Grippers bolt to this part, which is the last turning piece of a 3 kg robot arm.

- Tool side: ISO 9409-1-31.5-4-M5. That means a 40 mm h8 spigot, a 20 mm H7 recess with 6 mm left clear, four M5 threads on a 31.5 mm circle and a 5 mm H7 pin hole midway between two of them.
- Its face lies 13.5 mm ahead of the reducer's output face, which is the datum.
- Reducer: a 34 mm round boss, 3 mm high, six M3 threads on a 13.5 mm circle, and a 4 mm pin standing 4 mm proud at 13.5 mm radius, opposite the tool's pin hole.
- A shaft seal for 40 mm runs between 0.5 and 6.5 mm ahead of the datum.
- Torque 16 N m at peak. The gripper's centre of gravity is up to 80 mm ahead of the face.
- Grippers are changed often, and coolant splashes.
- 300 needed a year.

Threads that are used often, and a seal that rubs on the rim, call for steel. I turn it from C45, with spigot and recess in one chucking. The 34 mm bore at the back and the face inside it follow in soft jaws bored true for the spigot, so that the gripper runs true with the reducer. The seal's track is polished to Ra 0.2 to 0.8, without feed marks.

Against coolant the flange gets 0.01 mm of chemical nickel, on spigot and recess too, because bare C45 would rust under the seal's lip. The spigot is therefore turned 0.02 mm under its finished size, and the recess and the 34 mm bore 0.02 mm over theirs. Only the 5 mm pin hole is plugged for plating, and greased afterwards.

One 40 mm diameter serves as the standard's spigot and as the seal's track. At the back, a rim 2 mm deep with a 34 mm bore centres the flange on the reducer.

The recess is 9 mm deep and leaves a 4.5 mm floor. Six M3 screws hold the floor to the reducer. Their heads reach 19 mm across and are 3 mm high, so they fit into the 20 mm recess and leave the 6 mm that the standard wants. Liquid gasket between floor and reducer stops coolant that would otherwise pass the screws and get behind the seal.

The drive pin enters a slot that is longer along the radius. A pressed-in m6 pin is up to 0.012 mm too thick for a slot of 4.00 mm, so this one measures 4 mm E8 (4.020 to 4.038 mm) once plated, and is milled 0.02 mm wider than that. The pin then has 0.008 to 0.034 mm of play. The rim does the centring, and the pin only sets the angle and takes torque. If it took all 16 N m, it would carry 1.2 kN, or 94 MPa in shear.

CAD program (build123d, mm):

```python
"""Tool flange."""

import math
from collections import namedtuple
from functools import cache
from build123d import *

FOREARM_LENGTH = 328
FLANGE_REACH = 85
LEAD_IN = 0.5
PITCH = {3: 0.5, 4: 0.7, 5: 0.8, 6: 1, 8: 1.25}
CLEARANCE = {3: 3.4, 4: 4.5, 5: 5.5, 6: 6.6, 8: 9}
TAP_RUN_OUT = 3  # pitches drilled under a blind thread
SLOT_WIDTH = 4.03  # 4 E8 once plated; a pressed-in m6 pin measures up to 4.012
COLLAR_TOP = 160
FLANGE_D, FLANGE_CIRCLE, FLANGE_RECESS, FLANGE_PIN, FLANGE_FLOOR = 40, 31.5, 20, 5, 4.5
DRIVE_PIN, DRIVE_PIN_AT = (4, 8), (0, -13.5)  # clocks the flange on its reducer and bears J6's torque
Bolts = namedtuple("Bolts", "circle count size")
Reducer = namedtuple("Reducer", "size ratio length pitch_d body flange flange_thick fixed output driven shaft hollow")
REDUCERS = {
    "J1": Reducer(25, 80, 34, 62, 85, 110, 22, Bolts(75, 12, 4), 110, Bolts(102, 12, 4), 38, 29),
    "J2": Reducer(32, 160, 57, 80, 113, 138, 12, Bolts(125, 12, 6), 80, Bolts(60, 10, 8), 14, 0),
    "J3": Reducer(20, 120, 38, 51, 72, 93, 10, Bolts(82, 8, 5), 48, Bolts(34, 8, 5), 14, 0),
    "J4": Reducer(17, 50, 30, 43, 60, 80, 19, Bolts(54, 12, 3), 80, Bolts(74, 12, 3), 25, 19),
    "J5": Reducer(14, 80, 25, 35, 56, 72, 7, Bolts(64, 6, 3), 32, Bolts(23, 6, 4), 8, 0),
    "J6": Reducer(17, 50, 26.5, 43, 62, 62, 23.5, Bolts(56, 10, 3), 34, Bolts(13.5, 6, 3), 8, 0),
}
PILOT = 2  # depth of a reducer's registers
FIXED = {"J1": COLLAR_TOP, "J2": 23, "J3": 68, "J4": 65, "J5": 62, "J6": 45}
OUTPUT = {j: FIXED[j] + way * REDUCERS[j].length for j, way in zip(FIXED, (1, 1, -1, 1, -1, 1))}
OUTPUT["J4"] -= FOREARM_LENGTH


def polar(r, degrees, centre=(0, 0)):
    return (centre[0] + r * math.cos(math.radians(degrees)), centre[1] + r * math.sin(math.radians(degrees)))


def ring(circle, count, centre=(0, 0), phase=None):
    """A bolt circle; without a phase it straddles the first axis."""
    return [polar(circle / 2, (180 / count if phase is None else phase) + 360 * k / count, centre) for k in range(count)]


def bolt_ring(bolts, centre=(0, 0)):
    return ring(bolts.circle, bolts.count, centre)


def point(axis, level, spot=(0, 0)):
    """A spot is (y, z) across X, (x, z) across Y and (x, y) across Z."""
    k = "XYZ".index(axis[-1])
    return Vector(*spot[:k], level, *spot[k:])


def way_of(up):
    return point(up, -1 if up[0] == "-" else 1)


def on(up, level, spot=(0, 0), spin=0):
    """The place whose z points along up."""
    return Plane(point(up, level, spot), x_dir=point(up, 0, (1, 0)), z_dir=way_of(up)).location * Rot(0, 0, spin)


def across(axis, level=0):
    return {"X": Plane.YZ.offset(level), "Y": Plane.XZ.offset(-level), "Z": Plane.XY.offset(level)}[axis]


def polygon(points, rounds=None):
    """rounds: the radius of each rounded corner, by its index."""
    with BuildSketch() as outline:
        with BuildLine():
            Polyline(*points, close=True)
        make_face()
        for k, radius in (rounds or {}).items():
            fillet(outline.vertices().sort_by_distance((*points[k], 0))[0], radius)
    return outline.sketch


def prism(sketch, axis, start, end, taper=0, mode=Mode.ADD):
    """Extrudes a sketch along an axis; a taper narrows it toward the end."""
    way = point(axis, end - start).normalized()
    faces = [f if f.normal_at().dot(way) > 0 else -f for f in (across(axis, start) * sketch).faces()]
    return extrude(faces, abs(end - start), dir=way, taper=taper, mode=mode)


def spin(profile, at=Location(), mode=Mode.ADD):
    """Revolves (radius, height) points about the z of a place."""
    return revolve((at * (Plane.XZ * polygon(profile))).faces(), Axis.Z.located(at), mode=mode)


def steps(start, *stages):
    """(radius, height) points of diameters that follow each other; a stage is (diameter, where it ends)."""
    points = []
    for d, end in stages:
        points += [(d / 2, start), (d / 2, end)]
        start = end
    return points


def section(outside, inside=None, edge=LEAD_IN):
    """The half section of a turned piece, with a lead-in on every outer corner."""
    loop = outside + (inside or [(0, outside[0][1]), (0, outside[-1][1])])[::-1]
    loop = [Vector(p) for p, q in zip(loop, loop[1:] + loop[:1]) if p != q]
    points = []
    for a, b, c in zip(loop[-1:] + loop, loop, loop[1:] + loop[:1]):
        into, out = (b - a).normalized(), (c - b).normalized()
        size = min(edge, 0.6 * (b - a).length, 0.6 * (c - b).length)
        points += [b - into * size, b + out * size] if edge and b.X > 0 and into.cross(out).Z > 0.99 else [b]
    return [(round(p.X, 4), round(p.Y, 4)) for p in points]


Cut = namedtuple("Cut", "kind up level size depth spots", defaults=[((0, 0),)])


def cut_profile(cut):
    r, depth = cut.size / 2, cut.depth
    if cut.kind == "seat":
        return [(0, 0), (r + LEAD_IN, 0), (r, -LEAD_IN), (r, -depth), (0, -depth)]
    if cut.kind in ("tap", "ream"):
        core, floor = pilot_hole(cut)
        return [(0, 0), (r, 0), (r, -depth), (core / 2, -depth), (core / 2, -floor), (0, -floor - core / 2 * math.tan(math.radians(20)))]
    return [(0, 0), (r, 0), (r, -depth), (0, -depth)]


def pilot_hole(cut):
    """Diameter and depth of the drill that goes before a tap or reamer."""
    if cut.kind == "ream":
        return cut.size - 0.2, cut.depth + 1
    return round(cut.size - PITCH[cut.size], 1), cut.depth + TAP_RUN_OUT * PITCH[cut.size]


@cache
def turned(profile):
    with BuildPart() as piece:
        spin(list(profile))
    return piece.part


def machine(cuts):
    for cut in cuts:
        add([on(cut.up, cut.level, spot) * turned(tuple(cut_profile(cut))) for spot in cut.spots], mode=Mode.SUBTRACT)


Notch = namedtuple("Notch", "up level depth root length angle centre", defaults=[(0, 0)])


def notch_ends(notch):
    return [polar(notch.root + SLOT_WIDTH / 2 + out, notch.angle, notch.centre) for out in (notch.length, 0)]


def notch_floor(notch):
    return notch.level + (notch.depth if notch.up[0] == "-" else -notch.depth)


def cut_notches(notches):
    for notch in notches:
        with BuildSketch(mode=Mode.PRIVATE) as slot:
            SlotArc(Edge.make_line(*notch_ends(notch)), SLOT_WIDTH)
        prism(slot.sketch, notch.up[1], notch.level, notch_floor(notch), mode=Mode.SUBTRACT)


def lathe_piece(profile, cuts=(), notches=()):
    with BuildPart() as piece:
        spin(profile)
        machine(cuts)
        cut_notches(notches)
    return piece.part


FLANGE_TOP = FLANGE_REACH - OUTPUT["J6"]
TOOL_FLANGE = section(steps(-PILOT, (FLANGE_D, FLANGE_TOP)), steps(-PILOT, (REDUCERS["J6"].output, 0), (0, FLANGE_FLOOR), (FLANGE_RECESS, FLANGE_TOP)))
TOOL_FLANGE_CUTS = [
    Cut("tap", "+Z", FLANGE_TOP, 5, 8, ring(FLANGE_CIRCLE, 4)),
    Cut("ream", "+Z", FLANGE_TOP, FLANGE_PIN, 7, [(0, FLANGE_CIRCLE / 2)]),  # it also takes a gauge that finds the joint's zero
    Cut("drill", "+Z", FLANGE_FLOOR, CLEARANCE[3], FLANGE_FLOOR, bolt_ring(REDUCERS["J6"].driven)),
]
DRIVE_SLOT = Notch("-Z", 0, DRIVE_PIN[1] / 2 + 0.5, -DRIVE_PIN_AT[1] - DRIVE_PIN[0] / 2 - 0.5, 1, -90)  # the register centres the flange, so the pin is free along the radius


@cache
def make_tool_flange():
    return lathe_piece(TOOL_FLANGE, TOOL_FLANGE_CUTS, [DRIVE_SLOT])


result = make_tool_flange()
```
